The rigid internal gear of a harmonic drive, which is also its output flange. Heights run forward from the hub's front face, on which it is mounted.

- Hub: 46 mm socket, 2.7 mm deep, with a 0.7 mm lead-in cone; tapped M2 holes at quarter turns on a 52 mm circle, and M3 holes 15° either side of each. An O-ring, 45 mm bore and 0.6 mm cord, seals the socket.
- Host: 59 mm bore, 1.5 mm deep, and flat face against the front; its eight M3 screws pass through into the hub. Nothing may project there.
- Flexible gear: 100 teeth, module 0.4, 41.6 mm over the tips when round, from -1.8 to 3.6. It enters round from behind and is then pushed out 0.4 mm at two lobes.
- Housing front: at 2.5; the host needs 1.5 mm beyond it.
- Front face no higher than 4.5.
- 47 Nm peak; backlash below 1 arc minute.
- 6,000 a year.

Backlash rules here, so no heat treatment may follow the teeth. The ring is turned from tempered 42CrMo4 tube and drilled, and its 102 teeth are broached straight through. Spigot, pilot and front face are then ground while it is held by its teeth, so they run true to them.

The tip circle is 41.62 mm, which lets the round gear slip in with 0.01 mm a side. The root circle is 42.6 mm, 0.1 mm beyond the pushed-out tips. Each flank is a double arc that follows the moving tooth's path; a broach can have any profile.

The flange is 4.5 mm thick, so the 59 mm pilot stands 2 mm ahead of the housing. The spigot is 2.5 mm long and stops short of the socket's floor. Its groove, 0.45 mm deep, squeezes the 0.6 mm cord by a quarter.

Four counterbores 2.3 mm deep sink the M2 heads. Eight 3.4 mm holes pass the host's screws, which carry the torque.

The model, in build123d:

```python
"""Circular spline. Its spigot's rear end is at z = 0 and +z is forward, so the hub's front face is at z = 2.5."""

import math
from build123d import *

EDGE = 0.4
SMALL_EDGE = 0.25
LEAD_IN = 0.3
PILOT_PLAY = 0.004  # the spigot is ground to match its socket
M2_CLEAR = 2.4
M3_CLEAR = 3.4
MODULE = 0.4
FLEX_TEETH = 100
SPLINE_TEETH = FLEX_TEETH + 2
WAVE = MODULE * (SPLINE_TEETH - FLEX_TEETH) / 2
PRESSURE_ANGLE = 14.5
SHIFT, THINNING = 2, 0.08
TOOTH_DEPTH = 0.5
FLEX_ROOT_R = MODULE * (FLEX_TEETH / 2 + SHIFT - 1.25)
FLEX_TIP_R = FLEX_ROOT_R + TOOTH_DEPTH
ROUND_CLEARANCE = 0.01  # the flexspline slips into the spline while it is round, and turns there freely
ROOT_CLEARANCE = 0.1
SPLINE_TIP_R = FLEX_TIP_R + ROUND_CLEARANCE
SPLINE_ROOT_R = FLEX_TIP_R + WAVE + ROOT_CLEARANCE
SPLINE_PITCH_R, FLANK_ANGLE, TIP_ARC_R, ROOT_ARC_R = 20.95, 17.5, 0.25, 4
GAP_PLAY = 0.007  # at the pitch circle; it leaves 0.002 of backlash, 20 seconds of arc at the output
SPLINE_D = 59  # output pilot, h6
TOOTH_CHAMFER = 0.8  # runs out past the roots
FLANGE_T = 4.5
SPIGOT_D, SPIGOT_L = 46, 2.5
SPIGOT_GROOVE_W = 0.9
SPIGOT_GROOVE_DEPTH = 0.45
SPIGOT_GROOVE_AT = 1.2
SPIGOT_GROOVE_D = SPIGOT_D - 2 * SPIGOT_GROOVE_DEPTH
OUTPUT_CIRCLE_D = 52  # the host's eight M3 bolts, in pairs beside the four screws
SPLINE_SCREWS, PAIR_ANGLE = 4, 15
HEAD_BORE_D, HEAD_BORE_DEPTH = 4.1, 2.3
SCREW_ANGLES = [k * 360 / SPLINE_SCREWS for k in range(SPLINE_SCREWS)]
OUTPUT_ANGLES = [a + side * PAIR_ANGLE for a in SCREW_ANGLES for side in (-1, 1)]


def polar(r, degrees):
    return r * math.cos(math.radians(degrees)), r * math.sin(math.radians(degrees))


def half_section(corners):
    """A half section to revolve about z, from (r, z) corners; a third number breaks that corner, or rounds it if negative."""
    with BuildSketch() as sketch:
        Polygon(*[c[:2] for c in corners], align=None)
        for r, z, size in (c for c in corners if len(c) == 3):
            corner = sketch.vertices().sort_by_distance((r, z, 0))[0]
            chamfer(corner, size) if size > 0 else fillet(corner, -size)
    return Plane.XZ * sketch.sketch


def flank(r, sunk=0.0, angle=PRESSURE_ANGLE, thinning=THINNING):
    """Half the angle of the flexspline's tooth at radius r, in radians."""
    alpha, pitch_d = math.radians(angle), MODULE * FLEX_TEETH
    there = math.acos(pitch_d / 2 * math.cos(alpha) / r)
    thickness = MODULE * math.pi / 2 + 2 * (MODULE * SHIFT - sunk) * math.tan(alpha) - thinning
    return thickness / pitch_d + (math.tan(alpha) - alpha) - (math.tan(there) - there)


def spline_flank(steps=2):
    """Points up one side of a tooth gap about +x, so many steps to each arc: the tip's to the pitch circle, the root's from there."""
    lean, meets_r = math.radians(FLANK_ANGLE), SPLINE_PITCH_R - WAVE
    half = meets_r * flank(meets_r) + GAP_PLAY / 2

    def arc(radius, end_r):
        way, end = math.copysign(radius, end_r - SPLINE_PITCH_R), math.asin(math.sin(lean) + abs(end_r - SPLINE_PITCH_R) / radius)
        turns = [lean + (end - lean) * k / steps for k in range(steps + 1)]
        return [(SPLINE_PITCH_R + way * (math.sin(t) - math.sin(lean)), half + way * (math.cos(t) - math.cos(lean))) for t in turns]

    return arc(TIP_ARC_R, FLEX_TIP_R - ROUND_CLEARANCE)[::-1] + arc(ROOT_ARC_R, SPLINE_ROOT_R)[1:]


def gap_sketch(side, root_fillet=0.0):
    """A tooth gap about +x, from the five points of its side's two arcs."""
    other = [(x, -y) for x, y in side]
    with BuildSketch() as sketch:
        with BuildLine():
            for points in (side, other):
                ThreePointArc(*points[:3])
                ThreePointArc(*points[2:])
            Line(side[0], other[0])
            Line(side[-1], other[-1])
        make_face()
        if root_fillet:
            fillet(sketch.vertices().group_by(Axis.X)[0], root_fillet)
    return sketch.sketch


spigot, top = (SPIGOT_D - PILOT_PLAY) / 2, SPIGOT_L + FLANGE_T
low, high = SPIGOT_GROOVE_AT - SPIGOT_GROOVE_W / 2, SPIGOT_GROOVE_AT + SPIGOT_GROOVE_W / 2
half = half_section([(SPLINE_TIP_R, 0, EDGE), (spigot, 0, LEAD_IN), (spigot, low), (SPIGOT_GROOVE_D / 2, low), (SPIGOT_GROOVE_D / 2, high),
                     (spigot, high), (spigot, SPIGOT_L), (SPLINE_D / 2, SPIGOT_L, SMALL_EDGE), (SPLINE_D / 2, top, EDGE),
                     (SPLINE_TIP_R, top, TOOTH_CHAMFER)])
gap = gap_sketch(spline_flank())
with BuildPart() as spline:
    revolve(half, Axis.Z)
    with Locations([(*polar(OUTPUT_CIRCLE_D / 2, a), top) for a in OUTPUT_ANGLES]):
        CounterSinkHole(M3_CLEAR / 2, M3_CLEAR / 2 + SMALL_EDGE, counter_sink_angle=90)
    with Locations([(*polar(OUTPUT_CIRCLE_D / 2, a), top) for a in SCREW_ANGLES]):
        CounterBoreHole(M2_CLEAR / 2, HEAD_BORE_D / 2, HEAD_BORE_DEPTH)
        CounterSinkHole(M2_CLEAR / 2, HEAD_BORE_D / 2 + SMALL_EDGE, counter_sink_angle=90)
    with BuildSketch():
        with PolarLocations(0, SPLINE_TEETH, 180 / SPLINE_TEETH):
            add(gap)
    extrude(amount=top, mode=Mode.SUBTRACT)

result = spline.part
```
